Needed: 200 short hangers a year, four to each drone, to hold its battery cage under the main frame plate.

The frame plate is 3 mm thick and the cage's roof 2 mm. The roof's top face lies 27 mm below the plate's underside, and both have 4.5 mm holes in line at each hanger. Both sides can be reached with a key before the packs go in. Battery leads 6 mm thick pass through the gap between the hangers, so keep them slim.

Cage and packs weigh about 7 kg. A hard landing decelerates them at 67 m/s², which pulls each hanger with about 120 N. The drone vibrates whenever it flies.

A plain spacer does this, so I turn it from 10 mm 6061 bar, 27 mm long, with an M4 thread in each end and a 0.5 mm chamfer at the rims. The 120 N pull is only 14 MPa on an M4 screw's 8.8 mm².

The length decides the thread. Each is 10 mm deep, and with the tap's run-out and the drill's point each hole goes 12.7 mm in. Two of them leave 1.6 mm of solid metal in the middle, so deeper threads would meet. M4 x 10 screws use 7 mm through the frame plate and 8 mm through the roof. Ten millimetres across leaves 3 mm of wall round the thread and a broad face on the thin roof. Vibration calls for thread locker on both screws.

The part in FreeCAD (millimetres):

```python
"""Cage hanger."""

import math
import FreeCAD as App
import Part
from FreeCAD import Vector


def tan(degrees):
    return math.tan(math.radians(degrees))


PITCH = {3: 0.5, 4: 0.7, 5: 0.8, 6: 1}
TAP_DRILL = {3: 2.5, 4: 3.3, 5: 4.2}
RUN_OUT, DRILL_ANGLE = 3, 140  # pitches drilled past a blind thread; the drills' point
LEAD_IN = 0.5
BASE_Z = 445
CAGE_Z = 300
CAGE_PLATE_T = 2
CAGE_H = 114
CAGE_HANGER_D = 10
CAGE_HANGER_THREAD = 10
CAGE_FLOOR_Z = CAGE_Z + CAGE_PLATE_T
ROOF_Z = CAGE_FLOOR_Z + CAGE_H
CAGE_HANGER_L = BASE_Z - ROOF_Z - CAGE_PLATE_T
UP, DOWN = Vector(0, 0, 1), Vector(0, 0, -1)


def bore(part, d, depth, at, along):
    return part.cut(Part.makeCylinder(d / 2, depth, at, along))


def tapped(part, size, depth, at, along):
    """A blind thread, with the tap drill's run-out and point."""
    drilled, r = depth + RUN_OUT * PITCH[size], TAP_DRILL[size] / 2
    part = bore(part, size, depth, at, along)
    part = bore(part, 2 * r, drilled, at, along)
    point = Part.makeCone(r, 0, r / tan(DRILL_ANGLE / 2), at + along * drilled, along)
    return part.cut(point)


d = CAGE_HANGER_D
length = CAGE_HANGER_L
size = 4
depth = CAGE_HANGER_THREAD

part = Part.makeCylinder(d / 2, length)
part = part.makeChamfer(LEAD_IN, [e for e in part.Edges if isinstance(e.Curve, Part.Circle)])
part = tapped(part, size, depth, Vector(0, 0, 0), UP)
part = tapped(part, size, depth, Vector(0, 0, length), DOWN)

result = part.removeSplitter()
Part.show(result)
```
